- The middle bone of a robotic finger that people read by touch. 300 a year, no moulds.
- Datum: the lower end face, on the mid-plane of the joint webs; palm side is -y. The upper end face is at z = 23.
- At each end a polyurethane web, 13 wide and 2 thick, reaches 8 in. It has a 2 mm cross hole 4 from the end face. 5 mm of web stays free at each joint.
- The lower joint bends 0 to 95°, the upper 0 to 82°, both toward the palm. The neighbours' faces slope back at 54° (below) and 34° (above), starting 2 in front of the web's middle.
- The neighbours are 16 wide, reach 11.5 to 12 in front and 5.5 behind, and should feel continuous with this piece.
- Two 0.8 mm cords pass through: a flexor at x = 3, y = -8 (53 N) in a 1.6 mm lining tube, and an extensor at x = 3.6, y = 3.3 (22 N).
- Elastic webbing, 14 x 0.5, lies flush across the back of each joint, and reaches 8.4 from the end face onto this piece.

Both joints must fold deeply in a piece only 23 mm long, so the notches decide the shape. I slope the lower face at 47°, which makes 101° with its neighbour. The upper one has 46° and makes 80°; the web bends about a point in front of itself, so about 1.5 mm is still open there. At the front only 3 mm of pad remains before the rims are rounded to 1 mm for the reader's skin.

PA12, printed in powder, suits 300 a year without a mould. The web slots are 13.2 x 2.2 and 8.1 deep, which leaves 0.1 mm for adhesive all round and 6.8 mm of solid nylon between them. A 2 mm spring pin from the back locks each web.

The cord channels are straight so that they can be drilled out to 1.6 mm, and the flexor's mouths are rounded to spare the cord. Short lips at the back keep the extensor off the web. Beds 0.5 mm deep let the webbing lie flush.

The model, in build123d:

```python
"""Middle phalanx."""

import math
from functools import cache
from build123d import *

CHANNEL_D = 1.6
PILOT_22 = 1.7
WEB_T, WEB_L, WEB_W = 2, 5, 13  # 95 N mm a radian; a web would sway over at 188 N, and this piece's two cords at their limits put 75 on it
TONGUE_L, BOND_LINE, WEB_PIN_D, WEB_PIN_L, WEB_PIN_AT = 8, 0.1, 2, 8, 4
DIGIT_W = 16
DIGIT_BACK = 5.5
BACK_R = 2
LAND = 2
NOTCH_R = 1
MOUTH_R = 0.5
SKIN_T, SKIN_W, SKIN_BED = 0.5, 14, 8.5
BED_Y = DIGIT_BACK - SKIN_T
LIP, LIP_HALF, LIP_CHAMFER = 1.25, 5.6, 0.4
FRONT, FIRST_X, OUTER_X = -8, -1.5, 3  # the flexors: of the first joint, and of the two outer ones
KNUCKLE_MOUTH = -6.5  # the first flexor's lower mouth in a proximal phalanx
BEHIND, BACK_X = 3.3, 3.6  # each digit's two extensors
BYPASS = -4.3  # the outer flexor crosses the first joint close to its web
ANCHOR_L, ANCHOR_BORE, ANCHOR_SEAT, BACK_SEAT, ANCHOR_AT = 4.5, 5, -6.8, 3.2, 0.53
WELL_RUN = 2.5
SEGMENTS = {
    "Proximal phalanx": (35, 56, 54, 11.5, 11.5),
    "Little proximal phalanx": (27, 56, 54, 11, 11),
    "Middle phalanx": (23, 47, 46, 11.5, 11.5),
    "Little middle phalanx": (19, 49, 48, 11, 11),
    "Thumb metacarpal": (37, 43, 43, 18, 14.5),
    "Thumb phalanx": (25, 45, 45, 12, 12),
}
TWIST = {"Thumb metacarpal": 45}  # it turns the thumb's pad toward the fingers, so that the outer joints curl across the palm
TIPS = {"Fingertip": (22, 34, 12), "Thumb tip": (27, 33, 12)}
TIP_SEAT = -6
TIP_ANCHOR_AT = 0.66
TIP_CORE = -2.8
CORNER_SEAT = 8.4
CORNER_ANGLE = 40
CORNER_AT = 0.68
CUT = Mode.SUBTRACT
X, Y, Z = Vector(1, 0, 0), Vector(0, 1, 0), Vector(0, 0, 1)


def tan(degrees):
    return math.tan(math.radians(degrees))


def polar(r, degrees):
    return r * math.cos(math.radians(degrees)), r * math.sin(math.radians(degrees))


def rod(a, b, d):
    """A cylinder from a to b: a boss when added, a hole when cut."""
    a, b = Vector(a), Vector(b)
    return Solid.make_cylinder(d / 2, (b - a).length, Plane(a, z_dir=b - a))


def prism_y(face, y0, y1):
    """A face drawn on Plane.XZ, from y0 to y1."""
    return Solid.extrude(face.moved(Pos(0, y0, 0)), Y * (y1 - y0))


def facing(at, way):
    """The place of a screw whose head bears at a point and looks that way."""
    return Plane(at, z_dir=way).location


def at(place, point=(0, 0, 0)):
    return (place * Pos(*point)).position


def along(place, way=Z):
    return at(place, way) - place.position


def lead_in(at, way, d, size=0.4):
    """The chamfer at the mouth of a bore that opens that way."""
    return Solid.make_cone(d / 2 - 0.2, d / 2 + size, size + 0.2, Plane(Vector(at) - Vector(way) * (size + 0.2), z_dir=way))


def digit_section(z, depth, width=DIGIT_W, back=DIGIT_BACK):
    """Flat at the back, round on the palm side."""
    w, thick = width / 2, depth + back
    small, large = min(BACK_R, 0.36 * w, 0.2 * thick), min(0.94 * w, 0.6 * thick)
    return rounded_outline(z, -w, w, -depth, back, large, large, small)


def rounded_outline(z, x0, x1, front, back, left_r, right_r, back_r):
    """Four sides and four round corners. front is one y, or three from left to right for a hollow side."""
    left, hollow, right = front if isinstance(front, tuple) else (front, None, front)
    corners = [(x0 + left_r, left + left_r, left_r, 180), (x1 - right_r, right + right_r, right_r, 270), (x1 - back_r, back - back_r, back_r, 0), (x0 + back_r, back - back_r, back_r, 90)]
    arcs = [[Vector(x, y, z) + Vector(polar(r, start + turn)) for turn in (0, 45, 90)] for x, y, r, start in corners]
    edges = []
    for k, arc in enumerate(arcs):
        a, b = arc[2], arcs[(k + 1) % 4][0]
        side = Edge.make_spline([a, Vector((a.X + b.X) / 2, hollow, z), b], [X, X]) if k == 0 and hollow is not None else Edge.make_line(a, b)
        edges += [Edge.make_three_point_arc(*arc), side]
    return Wire(edges)


SLOT = WEB_T / 2 + BOND_LINE


def notch(slope):
    """What a joint takes from the end of a segment that stands on z = 0: the notch in front, the web's room up to the lip, and the webbing's bed."""
    reach, back = 22, DIGIT_BACK + 3
    corners = [(back, SKIN_BED), (BED_Y, SKIN_BED), (BED_Y, LIP_CHAMFER - LIP), (BED_Y - LIP_CHAMFER, -LIP), (SLOT, -LIP), (SLOT, 0), (-LAND, 0), (-reach, on_notch(-reach, slope)), (-reach, -WEB_L), (back, -WEB_L)]
    across = Solid.extrude(Face(Wire.make_polygon([(-DIGIT_W, y, h) for y, h in corners])), X * 2 * DIGIT_W)
    flank = [(LIP_HALF, -WEB_L), (LIP_HALF, -LIP), (SKIN_W / 2, 0), (DIGIT_W, 0), (DIGIT_W, -WEB_L)]
    return across.fuse(*[Solid.extrude(Face(Wire.make_polygon([(s * x, 0, h) for x, h in flank])), Y * back) for s in (-1, 1)]).clean()


def on_notch(y, slope):
    """How far a notch face has receded at y."""
    return (-y - LAND) * tan(slope)


def socket():
    """The slot that a web's end is bonded into, in a segment that stands on z = 0."""
    wide, deep = WEB_W / 2 + BOND_LINE, TONGUE_L + BOND_LINE
    half = [(wide + 0.3, 0), (wide, 0.5), (wide, deep)]
    return Solid.extrude(Face(Wire.make_polygon([(x, -SLOT, h) for x, h in half + [(-x, h) for x, h in reversed(half)]])), Y * 2 * SLOT)


OVER = Rot(0, 180, 0)  # from a segment's lower end to an upper one
WEB_PIN = facing((0, BED_Y, WEB_PIN_AT), Y)  # a spring pin, under the webbing


def pin_bore(end):
    """From the back through a web's end."""
    return at(end * WEB_PIN), at(end * WEB_PIN, (0, 0, -WEB_PIN_L - 0.5)), WEB_PIN_D


def is_first(name):
    return name.endswith(("roximal phalanx", "metacarpal"))


def segment_end(name):
    """Where the next web starts."""
    return Pos(0, 0, SEGMENTS[name][0]) * Rot(0, 0, TWIST.get(name, 0))


def twist_at(name, z):
    """A twisted segment runs straight under its webbing, and turns between."""
    t = min(max((z - SKIN_BED / 2) / (SEGMENTS[name][0] - SKIN_BED), 0), 1)
    return TWIST.get(name, 0) * t**3 * (10 - 15 * t + 6 * t * t)


def anchor_level(name):
    """The cross section that holds a first segment's two screws."""
    z = SEGMENTS[name][0] * ANCHOR_AT
    return Pos(0, 0, z) * Rot(0, 0, twist_at(name, z))


def anchors(name):
    """The screws that a segment's cords end under: the flexor's first."""
    if name in TIPS:
        length = TIPS[name][0]
        ways = [Vector(polar(1, 90 + s * CORNER_ANGLE)) for s in (-1, 1)]
        return [facing((0, TIP_SEAT, length * TIP_ANCHOR_AT), -Y)] + [facing(Vector(0, TIP_CORE, length * CORNER_AT) + way * CORNER_SEAT, way) for way in ways]
    return [anchor_level(name) * facing((FIRST_X, y, 0), way) for y, way in ((ANCHOR_SEAT, -Y), (BACK_SEAT, Y))] if is_first(name) else []


def cord_ways(name):
    """The straight channel of each cord in a segment, from its lower mouth to its upper one or to its screw."""
    if name in TIPS:
        length, slope, _ = TIPS[name]
        return {
            "outer flexor": [(OUTER_X, FRONT, on_notch(FRONT, slope)), (OUTER_X / 2, FRONT, length * TIP_ANCHOR_AT - 2)],
            "outer extensor": [(BACK_X, BEHIND, -LIP), (BACK_X + 1.7, BEHIND + 0.3, length * CORNER_AT - 1.5)],
        }
    _, lower, upper, *_ = SEGMENTS[name]
    end, y = segment_end(name), BYPASS if is_first(name) else FRONT
    ways = {
        "outer flexor": [(OUTER_X, y, on_notch(y, lower)), at(end, (OUTER_X, FRONT, -on_notch(FRONT, upper)))],
        "outer extensor": [(BACK_X, BEHIND, -LIP), at(end, (BACK_X, BEHIND, LIP))],
    }
    if is_first(name):
        mouth = FRONT if name in TWIST else KNUCKLE_MOUTH
        ways["first flexor"] = [(FIRST_X, mouth, on_notch(mouth, lower)), at(anchor_level(name), (FIRST_X, FRONT, 0))]
        ways["first extensor"] = [(-BACK_X, BEHIND, -LIP), at(anchor_level(name), (FIRST_X - 1.2, BEHIND + 0.3, 0))]
    return ways


def cord_bores(ways):
    return [(Vector(a), Vector(b), CHANNEL_D) for a, b in ways.values()]


def pin_bores(name):
    return [pin_bore(Location())] + ([] if name in TIPS else [pin_bore(segment_end(name) * OVER)])


def bored(a, b, d, before=3, after=3):
    """A straight bore that runs on past its two ends."""
    way = (Vector(b) - Vector(a)).normalized()
    return rod(Vector(a) - way * before, Vector(b) + way * after, d)


def channels(ways, blind=()):
    """The cords' bores; those that end at a screw stop there, and each mouth in a lip is chamfered."""
    cutters = []
    for cord, (a, b, d) in zip(ways, cord_bores(ways)):
        cutters.append(bored(a, b, d, after=0 if cord in blind else 3))
        cutters += [] if "flexor" in cord else [lead_in(mouth, (mouth - other).normalized(), d, 0.25) for mouth, other in [(a, b), (b, a)][: 1 if cord in blind else 2]]
    return cutters


def notch_face(part, end, slope):
    way = along(end, (0, -tan(slope), -1)).normalized()
    return part.faces().filter_by(lambda face: face.geom_type == GeomType.PLANE and face.normal_at().dot(way) > 0.999).sort_by(SortBy.AREA)[-1]


def notch_rim(part, end, slope):
    """The edges of a notch face that a finger can touch."""
    return [edge for edge in notch_face(part, end, slope).outer_wire().edges() if (edge.center() - end.position).dot(along(end, -Y)) > LAND + 0.01]


def notch_mouths(part, end, slope):
    return [edge for wire in notch_face(part, end, slope).inner_wires() for edge in wire.edges()]


def anchor_hole(place, bore, depth=ANCHOR_L + 0.6, pilot=PILOT_22):
    """The well for an anchor screw's head, and its pilot hole."""
    return [rod((0, 0, 0), (0, 0, 12), bore).moved(place), rod((0, 0, 0), (0, 0, -depth), pilot).moved(place)]


def oval_well(place, bore, run):
    """A screw's well on the palm side, drawn out toward the tip."""
    x, y, z = place.position
    with BuildSketch(Plane.XZ) as oval:
        SlotCenterPoint((x, z + run / 2), (x, z), bore)
    return [prism_y(oval.sketch.faces()[0], y - 12, y), anchor_hole(place, bore)[1]]


@cache
def make_segment(name):
    length, lower, upper, low_depth, high_depth = SEGMENTS[name]
    ends, ways = [(Location(), lower), (segment_end(name) * OVER, upper)], cord_ways(name)
    first = {cord: way for cord, way in ways.items() if cord.startswith("first")}
    with BuildPart() as segment:
        if name in TWIST:
            rows = [(-LIP - 0.1 + (length + 2 * LIP + 0.2) * k / 12, low_depth + (high_depth - low_depth) * k / 12) for k in range(13)]
            add(Solid.make_loft([digit_section(z, depth).rotate(Axis.Z, twist_at(name, z)) for z, depth in rows]))
        else:
            add(Solid.extrude(Face(digit_section(-LIP, low_depth)), Z * (length + 2 * LIP)))
        add([notch(slope).moved(end) for end, slope in ends], mode=CUT)
        fillet([edge for end, slope in ends for edge in notch_rim(segment.part, end, slope)], NOTCH_R)
        add(channels({cord: way for cord, way in ways.items() if cord not in first}), mode=CUT)
        fillet([edge for end, slope in ends for edge in notch_mouths(segment.part, end, slope)], MOUTH_R)
        add([socket().moved(end) for end, _ in ends] + [bored(*bore, after=0) for bore in pin_bores(name)], mode=CUT)
        wells = [oval_well(place, ANCHOR_BORE, WELL_RUN) if k == 0 and name not in TWIST else anchor_hole(place, ANCHOR_BORE) for k, place in enumerate(anchors(name))]
        for cutter in channels(first, blind=first) + [cutter for well in wells for cutter in well]:
            add(cutter, mode=CUT)
    return segment.part


result = make_segment('Middle phalanx')
```
